Customers take their drinks through a hatch in a vending vehicle's door. Design the body of its motor-driven flap.

Datum: the flap's pivot axis, level, 20 mm behind the door's outer face.
- The opening is 580 mm wide. It reaches 25 mm above the axis and 223 mm below it. Behind the door's skin of 1.2 mm there is room up to 33 mm above the axis.
- A soft brush on the door closes the gaps round the shut flap.
- Behind the flap a sill rises to 195 mm below the axis.
- The flap lies flush when shut and swings outward by 70°.
- Shafts of 6 mm diameter enter from both ends. Hubs with set screws, welded inside the flap's ends, grip them.
- Two locking bolts, 6 mm thick, shoot 10 mm in from the opening's sides, 165 mm below the axis and 14 mm behind the outer face.
- The motor gives 2 N m.
- It must hold 25 mm of insulation.
- Rain and rough hands; 200 a year.

The flap is a shallow tray, cut and bent from 1.5 mm aluminium 5052 and powder coated. At 0.6 kg, with its centre of mass about 97 mm from the axis when open, it asks 0.57 N m of the motor's 2. Steel of the same thickness would ask about 1.7 N m before any insulation.

The face is 574 x 206 mm. That leaves 3 mm at each side and 7 mm at the top, and the lower edge ends 7 mm above the sill's crest. As the flap opens, its top edge swings in behind the door's skin and rises to 27 mm above the axis, 6 mm short of the room's end. Flanges 32 mm deep stand at both ends and along the bottom. They stiffen the face, enclose the insulation and are deep enough for shafts and bolts to pass through them.

The shafts' holes are 6.5 mm: they only clear the shafts, and the hubs carry the torque. Those for the bolts are 7 mm, so that they still find their way when the flap hangs slightly off. The bolts reach 5.5 mm past the flanges. The top edge is left flat, and the lower corners stay open for bending.

CAD program (CadQuery, mm):

```python
"""Hatch flap, shut, drawn about the vehicle's origin: x points into the vehicle, y along the flap and z up.
The pivot axis lies at x = -480, z = 940, and the door's outer face at x = -500."""

import cadquery as cq

HALF = 500  # half the width of the vehicle's body
HATCH_Y = (600, 1180)
HATCH_AXIS = (-480, 940)
FLAP = (752, 958)
BOLT_AT = (-486, 775)
BOLT_D = 6
SHEET = 1.5
DEPTH = 32  # of the flanges
RELIEF = 2 * SHEET + 0.5  # open corners between the flanges


def block(x, y, z):
    """A box over the ranges x, y and z."""
    return cq.Workplane("XY", origin=(x[0], y[0], z[0])).box(
        x[1] - x[0], y[1] - y[0], z[1] - z[0], centered=False
    )


y0, y1 = HATCH_Y[0] + 3, HATCH_Y[1] - 3
z0, z1 = FLAP
outer_x = (-HALF, -HALF + DEPTH)
inner_x = (-HALF + SHEET, -HALF + DEPTH)

# the sheet with its two end flanges
ends = (
    block(outer_x, (y0, y1), (z0 + RELIEF, z1))
    .edges("|Z and <X")
    .fillet(2 * SHEET)
    .cut(
        block(inner_x, (y0 + SHEET, y1 - SHEET), (z0 + RELIEF, z1))
        .edges("|Z and <X")
        .fillet(SHEET)
    )
)

# the sheet with its bottom flange
bottom = (
    block(outer_x, (y0 + RELIEF, y1 - RELIEF), (z0, z1))
    .edges("|Y and <X and <Z")
    .fillet(2 * SHEET)
    .cut(
        block(inner_x, (y0 + RELIEF, y1 - RELIEF), (z0 + SHEET, z1))
        .edges("|Y and <X and <Z")
        .fillet(SHEET)
    )
)

pivot_holes = cq.Workplane("XZ").moveTo(*HATCH_AXIS).circle(6.5 / 2).extrude(-2000)
bolt_holes = cq.Workplane("XZ").moveTo(*BOLT_AT).circle((BOLT_D + 1) / 2).extrude(-2000)

result = ends.union(bottom).cut(pivot_holes).cut(bolt_holes)
```
